On a small indoor robot, this part joins a driven wheel's gearmotor and bearing to two hinged side plates. Datum: the shaft axis and the motor's front face, outward positive.
- Motor: boss 12 mm across, 6 mm long. Six M3 holes on a 31 mm circle centred 7 mm above the shaft, the first level with that centre.
- Bearing: 24 mm outside, from 9 to 19 mm out. A 15.5 mm circlip turns just behind it. A cover plate holds it, with M3 screws 20 mm either side.
- Side plates: 26 mm either side of the shaft. M4 screws at 6 below/13 out and 14 above/5 out; 3 mm dowels at 6 below/5 out and 14 above/13 out.
- A chassis plate 40 mm above the shaft stops the upward swing with 90 N. A 12 mm coil spring, 15 mm long as fitted, pushes down from 2 mm inside that plate, 9.5 mm out.
- Wheel: 70 N, 33 mm out; torque 1.3 N m.
- 40 a year.

The bearing and the motor's boss must share one axis, so both bores belong in one solid piece. I mill it from 6061-T6, 52 x 54 x 19 mm.

The 12 mm bore pilots the boss. Beyond it a 21 mm relief gives the circlip room, and the 24 mm seat opens outward, so the bearing comes off with its hub.

Only the four upper motor screws are used: the lower two would fall inside the bearing seat. Their heads sink in 6 mm wells that leave 4 mm of metal to clamp, and a key reaches them from the wheel side.

The top narrows to two horns, with a slot 14 mm wide and 11 mm deep between them. The spring stands in the slot, in a 2 mm deep seat, while the horns meet the chassis plate. Each is 5 x 19 mm at its end, so 90 N gives 0.5 MPa. A level load thus cannot compress the spring further.

The M4 threads are 10 mm deep; the dowels locate the side plates.

CAD program (CadQuery, mm):

```python
"""Motor bracket. The two horns beside its spring bear on the upper plate."""

import math
import cadquery as cq

WHEEL_D = 80
PLATE_T, LOWER_Z, UPPER_Z = 4, 22, 80
LOWER_TOP = LOWER_Z + PLATE_T
M3_CLEAR = 3.4
SHAFT_OFFSET = 7
BOSS_D = 12
BOSS_L = 6
MOTOR_CIRCLE = 31
WHEEL_BEARING = (12, 24, 10)  # 3901, double row: it takes the wheel's weight, tilt and thrust alone
WHEEL_SEAT = WHEEL_BEARING[1]
BRACKET_W, BRACKET_T, BRACKET_SHOULDER, BRACKET_TOP, BRACKET_TOP_W = 52, 19, 19, UPPER_Z - WHEEL_D / 2, 24
BRACKET_FOOT = WHEEL_D / 2 - LOWER_TOP
BRACKET_RELIEF, BRACKET_GRIP, SCREW_WELL = 21, 4, 6
BRACKET_SCREWS, BRACKET_DOWELS = [(-6, 13), (14, 5)], [(-6, 5), (14, 13)]  # y and z, in both ends
M4_THREAD, DOWEL_DEPTH = 10, 7
DOWEL_PRESS = 2.98
RETAINER_SCREWS = [(20, 0), (-20, 0)]
RETAINER_THREAD = 7
SPRING_SLOT, SPRING_SEAT = (14, 11), (12.5, 2)  # wide and deep


def circle_of(diameter, count, start=0, centre=(0, 0)):
    """Places evenly spaced on a bolt circle."""
    turns = [math.radians(start + 360 * k / count) for k in range(count)]
    return [(centre[0] + diameter / 2 * math.cos(t), centre[1] + diameter / 2 * math.sin(t)) for t in turns]


def mirrored(half):
    return [(x, -y) for x, y in reversed(half)]


def both_sides(half):
    return [*half, *mirrored(half)]


MOTOR_HOLES = circle_of(MOTOR_CIRCLE, 6, 0, (0, SHAFT_OFFSET))
MOTOR_SCREWS = MOTOR_HOLES[:4]
BRACKET_OUTLINE = [(y, x) for x, y in both_sides([(BRACKET_TOP, BRACKET_TOP_W / 2), (BRACKET_SHOULDER, BRACKET_W / 2), (-BRACKET_FOOT, BRACKET_W / 2)])][::-1]

bracket = (
    cq.Workplane("XY")
    .polyline(BRACKET_OUTLINE)
    .close()
    .extrude(BRACKET_T)
    .faces("<Z")
    .workplane()
    .cskHole(BOSS_D, BOSS_D + 0.8, 90)
    .faces(">Z")
    .workplane()
    .hole(BRACKET_RELIEF, BRACKET_T - BOSS_L)
    .faces(">Z")
    .workplane()
    .cskHole(WHEEL_SEAT, WHEEL_SEAT + 0.8, 90, WHEEL_BEARING[2])  # for a bearing 3901
    .faces(">Z")
    .workplane()
    .pushPoints(RETAINER_SCREWS)
    .hole(3, RETAINER_THREAD)  # M3
    .faces(">Z")
    .workplane()
    .pushPoints(MOTOR_SCREWS)
    .cboreHole(M3_CLEAR, SCREW_WELL, BRACKET_T - BRACKET_GRIP)
)

for places, d, depth in ((BRACKET_SCREWS, 4, M4_THREAD), (BRACKET_DOWELS, DOWEL_PRESS, DOWEL_DEPTH)):  # M4 and dowels, for the links
    holes = cq.Workplane("YZ", origin=(BRACKET_W / 2, 0, 0)).pushPoints(places).circle(d / 2).extrude(-depth)
    bracket = bracket.cut(holes).cut(holes.mirror("YZ"))

spring_plane = cq.Workplane("XZ", origin=(0, BRACKET_TOP, BRACKET_T / 2))
bracket = bracket.cut(spring_plane.rect(SPRING_SLOT[0], BRACKET_T).extrude(SPRING_SLOT[1]))
bracket = bracket.cut(spring_plane.circle(SPRING_SEAT[0] / 2).extrude(SPRING_SLOT[1] + SPRING_SEAT[1]))

result = bracket
```
